Four keepers on the side wall of an outdoor cabinet hold its door shut against a foam gasket, each with 125 N; 32,000 are needed a year. From the wall's outer face and the middle of a pair of flange holes for 4.8 mm tapping screws, which are 40 mm apart and 38 mm in, a lock rod of 3 mm strip slides along the wall 23 mm in, and its door-side face must be held 12.7 mm off the flange; the lower edge of its window, 8.5 mm wide, stands 7.5 mm below the middle when locked and 30.8 mm below when open. The keeper has to catch a door that is still 7 mm out, clear the door's inner face 24.6 mm off the flange, and also work upside down on the opposite wall when the door is rehung.

Rehanging the door turns the keeper upside down, so it has two hooks, one up and one down, on a common stem. Either hand of door uses one of them.

The hooks reach 28 mm from the middle. The locked rod overlaps one by 28 - 7.5 = 20.5 mm, and the open rod clears it by 2.8 mm. The last 11 mm are a ramp 7.5 mm high, which draws the door in. It runs into the flat through a 25 mm radius, so it is gentlest where the gasket pushes hardest.

The part is stamped from 3 mm S235 strip with a single bend, then zinc plated for outdoor use. With 125 N at 17 mm from the middle, the 9 mm stem sees 125 x 17 / 41 + 125 / 27, about 56 MPa.

The foot runs 8 mm past its screws as a heel. The two screws together are then pulled with about 125 x 23 / 8 = 360 N, most of it on the one nearer the load; a shorter heel would raise that.

The part in CadQuery (millimetres):

```python
"""Keeper."""

from math import radians, tan
import cadquery as cq

WIDTH = 500
DEPTH = 420
DRAFT = 1
LEAN = tan(radians(DRAFT))
BODY_DEPTH = 362
HOLE_IN, HOLE_PITCH = 38, 40
SHELL_CLEAR = 5.5
BOSS_Z = -15.5
HANDLE_X = -227
STRIP, BEND_R = 3.04, 3
ROD_Z = BOSS_Z - 0.4
HOOK_STEM, HOOK_DEPTH, HOOK_R, RAMP, RAMP_R, WEB = 4.5, 10.8, 1.5, (11, 7.5), 25, 9.1  # the ramp flattens as the gasket's force grows
FOOT_LENGTH, FOOT_END = 56, HOLE_IN + 8
HOOK_IN, HOOK_TIP = WIDTH / 2 + HANDLE_X, FOOT_LENGTH / 2
HOOK_Z = (DEPTH - BODY_DEPTH) / 2 + ROD_Z - HOOK_IN * LEAN + 0.05
HOOK = [(HOOK_TIP, WEB, HOOK_R), (HOOK_STEM, WEB, HOOK_R), (HOOK_STEM, HOOK_Z, HOOK_R), (HOOK_TIP - RAMP[0], HOOK_Z, RAMP_R),
        (HOOK_TIP, HOOK_Z + RAMP[1], HOOK_R), (HOOK_TIP, HOOK_Z + HOOK_DEPTH, HOOK_R)]  # half of a double hook, which serves either hand of the door
FOOT_HOLES = [(HOLE_IN, -HOLE_PITCH / 2), (HOLE_IN, HOLE_PITCH / 2)]

outside = HOOK_IN - STRIP / 2

hook = (
    cq.Workplane("YZ")
    .polyline([(0, 0), (HOOK_TIP, 0), *[corner[:2] for corner in HOOK], (0, HOOK_Z + HOOK_DEPTH)])
    .close()
    .extrude(FOOT_END)
)
for y, z, radius in HOOK:
    hook = hook.edges("|X").edges(cq.selectors.NearestToPointSelector((FOOT_END / 2, y, z))).fillet(radius)
hook = hook.mirror("XZ", union=True)

angle = (
    cq.Workplane("XZ")
    .polyline([(outside, 0), (FOOT_END, 0), (FOOT_END, STRIP), (outside + STRIP, STRIP), (outside + STRIP, 30), (outside, 30)])
    .close()
    .extrude(FOOT_LENGTH, both=True)
    .edges("|Y").edges(cq.selectors.NearestToPointSelector((outside + STRIP, 0, STRIP)))
    .fillet(BEND_R)
    .edges("|Y").edges(cq.selectors.NearestToPointSelector((outside, 0, 0)))
    .fillet(BEND_R + STRIP)
)

keeper = (
    hook.intersect(angle)
    .copyWorkplane(cq.Workplane("XY"))
    .pushPoints(FOOT_HOLES)
    .circle(SHELL_CLEAR / 2)
    .cutThruAll()
)

result = keeper
```
